Fast first reduction in a micro servo: it takes the motor's pinion down 5.5:1 and drives the next wheel at 3.6:1. Heights in mm from its underside.
- Runs on a fixed steel pin, diameter 1.2, and rests on a pad of diameter 2.4. Another gear rests on it at height 2.0.
- Driver, 5.2 away: 8 teeth, module 0.2, 25°, shift +0.4, tip radius 1.05, height −0.1 to 1.5.
- Driven wheel, 6.5 away on the opposite side: 36 teeth, module 0.28, 20°, shift −0.28, tip radius 5.24, height 0.9 to 1.7. It is lowered on from above.
- Up to 2,900 rpm, both ways; 6 mN m at stall.
- The pins stand in a nylon case that swells up to 0.7 % in damp air. Silicone grease.
- Yearly need: 300,000.

The ratios fix 44 teeth on the wheel and 10 on the pinion. The load is small: 6 mN m on the wheel's 4.4 mm pitch radius is 1.4 N, so a 0.6 mm face is enough, and it stays 0.3 mm below the next wheel. I mould wheel and pinion as one piece in PA6, which swells with the case and so helps keep the fine teeth in mesh when it is damp.

The pinion carries on to height 2.0 to support the gear above. Its tips are chamfered at the top so that the next wheel finds the teeth as it comes down. The bore is 1.24 mm, 0.04 mm over the pin. The gate sits in a 0.25 mm deep dimple, 1.7 mm from the axis. That is just outside the pad, so its stub never touches the thrust face.

CAD program (build123d, mm):

```python
"""First gear."""

import math
from collections import namedtuple
from build123d import *

LEAD_IN, FLARE = 0.3, 0.15  # the depth of a lead-in, and its width where a wall is too thin for 45 degrees
PLAY = 0.05
BORE_PLAY = 0.04
DECK_TOP, PAD_H = 13.2, 0.2  # the height of the gear deck in the case, and of the pad that stands on it
Teeth = namedtuple("Teeth", "module count pressure_angle shift tip_r root_r")
BACKLASH = 0.02  # with the play of the bores it lets the output rock by about 2.5 degrees
WHEEL_1 = Teeth(0.2, 44, 25, -0.4, 4.54, 4.1)
PINION_1 = Teeth(0.28, 10, 20, 0.5, 1.8, 1.19)
FACE_1 = 0.6
FACE_2 = 0.8
WHEEL_GAP = 0.3
GEAR_1_Z = DECK_TOP + PAD_H
GEAR_2_Z = GEAR_1_Z + FACE_1 + WHEEL_GAP
GEAR_3_Z = GEAR_2_Z + FACE_2 + WHEEL_GAP
DIMPLE_D, DIMPLE_DEPTH, GEAR_GATE_D, STUB_H = 1, 0.25, 0.5, 0.2  # each compound gear's pin gate is sunk into its underside
GATE_1_Y = 1.7
PIN_D = 1.2
UP = (Align.CENTER, Align.CENTER, Align.MIN)
DOWN = (Align.CENTER, Align.CENTER, Align.MAX)


def polar(radius, degrees):
    return radius * math.cos(math.radians(degrees)), radius * math.sin(math.radians(degrees))


def arc(*points):
    """The arc through three points, each a radius and an angle."""
    return Edge.make_three_point_arc(*(polar(*point) for point in points))


def funnel(d, inward):
    """What a round hole's mouth is flared by, at the locations in force; the hole lies above it if inward is 1, below if -1."""
    if inward > 0:
        return Cone(d / 2 + FLARE, d / 2, LEAD_IN, align=UP, mode=Mode.SUBTRACT)
    return Cone(d / 2, d / 2 + FLARE, LEAD_IN, align=DOWN, mode=Mode.SUBTRACT)


def gear_sketch(teeth, turned=0):
    """Involute spur teeth with fully round roots; the first one points along the angle turned."""
    alpha, pitch = math.radians(teeth.pressure_angle), 360 / teeth.count
    pitch_r = teeth.module * teeth.count / 2
    base_r, root, tip = pitch_r * math.cos(alpha), teeth.root_r, teeth.tip_r
    thickness = teeth.module * (math.pi / 2 + 2 * teeth.shift * math.tan(alpha)) - BACKLASH / 2

    def roll(radius):
        return math.sqrt(max(radius**2 - base_r**2, 0))

    def half(radius):
        turn = roll(radius) / base_r
        return math.degrees(thickness / (2 * pitch_r) + math.tan(alpha) - alpha - turn + math.atan(turn))

    centre = root  # of the root's round, which touches both flanks
    for _ in range(20):
        centre = root + base_r * math.radians(pitch / 2 - half(centre))
    start = max(roll(centre) - (centre - root), 0)
    flank = [math.hypot(base_r, start + (roll(tip) - start) * k / 4) for k in range(5)]
    foot, edges = flank[0], []
    for at in (turned + k * pitch for k in range(teeth.count)):
        edges += [arc(*((r, at + side * half(r)) for r in radii)) for side in (-1, 1) for radii in (flank[:3], flank[2:])]
        edges += [
            arc((tip, at - half(tip)), (tip, at), (tip, at + half(tip))),
            arc((foot, at + half(foot)), (root, at + pitch / 2), (foot, at + pitch - half(foot))),
        ]
    return Face(Wire(edges))


def entry_sketch(pinion, top):
    """The section of the chamfer that leads a wheel into the pinion's teeth from above."""
    with BuildSketch(Plane.XZ) as entry:
        with Locations((pinion.tip_r, top)):
            Polygon((-LEAD_IN, 0), (LEAD_IN, -2 * LEAD_IN), (LEAD_IN, 0), align=None)
    return entry.sketch


wheel = WHEEL_1
face = FACE_1
pinion = PINION_1
height = GEAR_3_Z - GEAR_1_Z
shaft_d = PIN_D
gate_y = GATE_1_Y
driven_from = 180
drives_toward = 0

with BuildPart() as gear:
    extrude(gear_sketch(pinion, drives_toward), height, dir=(0, 0, 1))
    revolve(entry_sketch(pinion, height), Axis.Z, mode=Mode.SUBTRACT)
    extrude(gear_sketch(wheel, driven_from + 180 / wheel.count), face, dir=(0, 0, 1))
    Cylinder((shaft_d + BORE_PLAY) / 2, height, align=UP, mode=Mode.SUBTRACT)
    funnel(shaft_d + BORE_PLAY, 1)
    with Locations((0, gate_y)):  # the gate's stub stays in this dimple
        Cone(DIMPLE_D / 2, DIMPLE_D / 2 - PLAY, DIMPLE_DEPTH, align=UP, mode=Mode.SUBTRACT)
    with Locations((0, gate_y, DIMPLE_DEPTH)):
        Cylinder(GEAR_GATE_D / 2, STUB_H, align=DOWN)

result = gear.part
```
